- Holds up the rear end of a battery shelf at a sheet-steel bulkhead. Four in each cabinet; the topmost carries no shelf.
- Datum: x from the centre line, y forward from the bulkhead's front face, z from the shelf's lower edge.
- The bulkhead is flat. Its own side flanges run forward with inner faces at x ±100.5, and the corners have an inside radius of 1.5 mm.
- The shelf's edges are folded down, 2 mm thick. The rear one lies against the bulkhead. The side ones stand at x ±97.5 to ±99.5 and end 5 mm ahead of it; they bring 116 N each.
- The shelf is slid in from the front and set down.
- A lengthwise centre angle meets the front edge at x 0, with its top at z 0; 54 N sideways.
- Indoors, 0 to 40 °C. Yearly need: 2,400.

An angle on the bulkhead is the obvious support, but its bend gets in the way. In 1.5 mm sheet the outer corner is rounded by 3 mm, and the shelf's rear edge, only 2 mm thick, stands over that rounding. The weight has to be taken under the side edges instead.

So the flat leg has a wing at each end, 200 mm over both. That leaves 0.5 mm to each bulkhead flange and reaches fully under the shelf's sides. The leg is 18 mm deep, so 13 mm of each side edge stands on it.

The upright leg is shorter, 195 mm. It ends 1.5 mm before the bulkhead's corner radius begins, and so lies flat for spot welding. It is 20 mm high.

The wings start 4.5 mm from the back, clear of the bend. A laser cuts this outline in DC01 as easily as a straight one; one bend and zinc plating follow.

The model, in build123d:

```python
"""Ledge. Spot-welded to the bulkhead; its wings reach under a shelf's side flanges. Here forward is -y."""

from build123d import *

FRAME_T = 1.5
RELIEF = 3
POST_X = 102
POST_INNER = POST_X - FRAME_T
BEARER_W, BEARER_H, LEDGE_PLAY = 18, 20, 0.5  # the angles under a shelf's ends
RIGHT = (1, 0, 0)


def span(size, middle=0):
    return middle - size / 2, middle + size / 2


def outline(points, radii=None):
    """A closed sketch through points; radii: corner number to radius."""
    with BuildSketch() as sketch:
        with BuildLine():
            Polyline(*points, close=True)
        make_face()
        for corner, radius in (radii or {}).items():
            fillet(sketch.vertices().sort_by_distance((*points[corner], 0))[0], radius)
    return sketch.sketch


def bent(points, t):
    """The section of a folded sheet: one face runs through points, the metal lies to their left."""
    line = [Vector(p) for p in points]
    ways = [(b - a).normalized() for a, b in zip(line, line[1:])]
    lefts = [Vector(-w.Y, w.X) for w in ways]
    far = [p + (a + b) * (t / (1 + a.dot(b))) for p, a, b in zip(line, lefts[:1] + lefts, lefts + lefts[-1:])]
    radii = {}
    for k, (a, b) in enumerate(zip(ways, ways[1:]), 1):
        radii[k], radii[-1 - k] = (2 * t, t) if a.cross(b).Z > 0 else (t, 2 * t)
    return outline([(p.X, p.Y) for p in line + far[::-1]], radii)


def along_x(sketch, x0, x1, mode=Mode.ADD):
    """Extrudes a sketch drawn in (y, z)."""
    extrude(Plane.YZ.offset(x0) * sketch, x1 - x0, dir=RIGHT, mode=mode)


def block(xs, ys, zs, mode=Mode.ADD):
    with Locations(tuple(sum(pair) / 2 for pair in (xs, ys, zs))):
        Box(*(abs(b - a) for a, b in (xs, ys, zs)), mode=mode)


def cross_angle(length):
    """Its top is z = 0, its back y = 0."""
    along_x(bent([(0, -BEARER_H), (0, 0), (-BEARER_W, 0)], FRAME_T), *span(length))


with BuildPart() as ledge:
    cross_angle(2 * (POST_INNER - RELIEF))
    block(span(2 * (POST_INNER - LEDGE_PLAY)), (-BEARER_W, -3 * FRAME_T), (-FRAME_T, 0))

result = ledge.part
```
